To find its zero, the horizontal axis needs something that interrupts an optical switch. It rides on a flat lug of the carriage, 16 high, that has two M3 threads 12 apart. Datum is midway between them, on the lug's face.

The switch hangs above. Its slot is 5 wide, centred 1 mm in front of the lug's face; the mouth is 33 above datum and the floor 43. The tip of a fixing screw beside it ends 40 above datum. Light must be cut when the switch is 12 mm outboard of datum, and stay cut for the last 3 mm of travel.

An arm of the carriage begins 16 mm inboard, and a cover passes 8 mm in front of the lug. There is no load but acceleration. 300 a year.

Lug and slot lie almost in one plane, so a flat blade does the job without a bend. It is laser-cut from 1.5 mm DC01 steel and zinc-plated.

On the lug's face the sheet stands 0 to 1.5 mm forward. The slot spans -1.5 to 3.5, so there is 1.5 mm of air behind the blade and 2 in front.

The blade rises to 38 above datum: 5 mm into the slot and 2 mm under the screw's tip. It is 24 wide. The outboard edge, at 12, sets the switching point; the inboard edge stays 4 mm from the carriage's arm.

The foot reaches 6 below the two 3.4 holes' line and has low M3 button screws, whose heads stay well behind the cover. Corners are rounded to 1.5.

The model, in build123d:

```python
"""X flag. The datum, midway between the screws on the lug's face, is at (-48, 0, 0); x runs inboard, y up and z forward."""

from build123d import *

DOWN = (0, 0, -1)
CLEAR = {3: 3.4, 4: 4.5, 5: 5.5, 6: 6.6, 8: 9}
SHEET = 1.5
FLAG_SCREWS = [(-6, 47), (6, 47)]
X_FLAG_U = -48
X_FLAG_SCREWS = [X_FLAG_U + u for u, _ in FLAG_SCREWS]


def on(way, points, x_dir=None):
    return [Plane(point, x_dir=x_dir, z_dir=way).location for point in points]


def holes(way, points, d, depth):
    with Locations(*on(way, points)):
        Cylinder(d / 2, depth, align=(Align.CENTER, Align.CENTER, Align.MAX), mode=Mode.SUBTRACT)


def pads(plane, centres, width, height, radius):
    with BuildSketch(plane) as sketch:
        with Locations(*centres):
            RectangleRounded(width, height, radius)
    return sketch.sketch


with BuildPart() as flag:
    extrude(pads(Plane.XY, [(X_FLAG_U, 16)], 24, 44, 1.5), SHEET)
    holes(DOWN, [(u, 0, 0) for u in X_FLAG_SCREWS], CLEAR[3], SHEET)

result = flag.part
```
